Please design the sliding rod of a toy crawler's spring strut. It joins the lower foot to the tube above and ends the travel both ways.

All positions are from the strut's top eye, at ride height. The tube's bore is at least 4.5 mm and its floor lies at 30. A 2.7 mm guide hole runs on from there to 33.5. A cap's stem ends at 16.8 inside the bore. The rod must hit that stem after 7 mm upward and the bore's floor after 5 mm downward. The moulded foot's mouth is at 40.7, and there is room for 6 mm of rod inside it, in a 2.45 mm hole. It must never pull off.

Pressing on one corner of the car puts 68 N along the rod. It sees wet grit and stays visible between the coils. We need 240,000 a year.

One head does both stops. With its top at 23.8 mm and a height of 1.2, it has 7 mm to the cap and 5 mm to the bore's floor. At 4.2 mm across it passes the bore but not the guide.

The shank is 2.5 mm, with 0.2 mm of play in the guide. 68 N over 4.9 mm² is only 14 MPa, so soft heading steel will do. The length of 22.9 mm puts 6 mm into the foot, where a knurl grips the plastic and the rod's end bears on the floor of the hole. A plain 2.5 mm end would be only 0.05 mm over the foot's hole, and could work loose as the plastic creeps. So the knurl, over the last 5 mm, is rolled up to 2.6 mm across. That is 0.15 mm over the foot's hole, and still passes the 2.7 mm guide when the rod is put in from above. It stands in two bands, and plastic that springs back between them resists a pull.

At this quantity it is headed from wire. The head uses up 3.3 mm of wire, 1.3 diameters, which one blow can upset without buckling, and nothing is cut away. Nickel plating keeps off rust. Small chamfers lead both ends in.

The model, in FreeCAD:

```python
"""Strut rod. z runs downward from the strut's top eye, so the head has the lowest z. Its head stops in the body, and its knurled end is pressed into the foot"""

import FreeCAD as App
import Part
from FreeCAD import Vector

WHEELBASE = 230
HUB_Z = 51  # on a flat floor, with both axles and all track units level
STRUT_TOP, STRUT_FOOT = (61, 28.5, 98), (19, 37, 7.9)
DROOP = 5
BODY_END = 33.5
GUIDE_L = 3.5
ROD_D, ROD_HEAD_D, ROD_HEAD_H, ROD_GRIP, FOOT_END = 2.5, 4.2, 1.2, 6, 12.5
KNURL_D = 2.6  # over the ridges: it grips the foot's 2.45 mm hole, and passes the 2.7 mm guide
AXLE_X = WHEELBASE / 2


def from_tub(on_axle):
    """A point of the rear axle's right half, given in the axle's frame, in the car's."""
    return Vector(AXLE_X - on_axle[0], on_axle[1], HUB_Z + on_axle[2])


STRUT_WAY = from_tub(STRUT_FOOT) - Vector(*STRUT_TOP)
STRUT_L = STRUT_WAY.Length
ROD_TOP = BODY_END - GUIDE_L - DROOP - ROD_HEAD_H
ROD_L = STRUT_L - FOOT_END + ROD_GRIP - ROD_TOP


def turned(profile):
    """A revolve of (radius, height) corners about the z axis."""
    points = [Vector(r, 0, z) for r, z in profile]
    face = Part.Face(Part.makePolygon(points + points[:1]))
    return face.revolve(Vector(0, 0, 0), Vector(0, 0, 1), 360)


ROD_PROFILE = [(0, ROD_TOP), (ROD_HEAD_D / 2 - 0.3, ROD_TOP), (ROD_HEAD_D / 2, ROD_TOP + 0.3), (ROD_HEAD_D / 2, ROD_TOP + ROD_HEAD_H), (ROD_D / 2, ROD_TOP + ROD_HEAD_H),
               (ROD_D / 2, ROD_TOP + ROD_L - 0.3), (ROD_D / 2 - 0.3, ROD_TOP + ROD_L), (0, ROD_TOP + ROD_L)]

rod = turned(ROD_PROFILE)
ridges = []
for start in (5, 2.5):  # the knurl's two bands, each measured from the rod's end
    z = ROD_TOP + ROD_L - start
    points = [Vector(KNURL_D / 2 + x, y, z) for x, y in ((-0.15, -0.15), (0, 0), (-0.15, 0.15))]
    ridge = Part.Face(Part.makePolygon(points + points[:1])).extrude(Vector(0, 0, 2))
    for i in range(16):
        ridges.append(ridge.rotated(Vector(0, 0, 0), Vector(0, 0, 1), i * 360 / 16))
rod = rod.multiFuse(ridges).removeSplitter()

result = rod
Part.show(result)
```
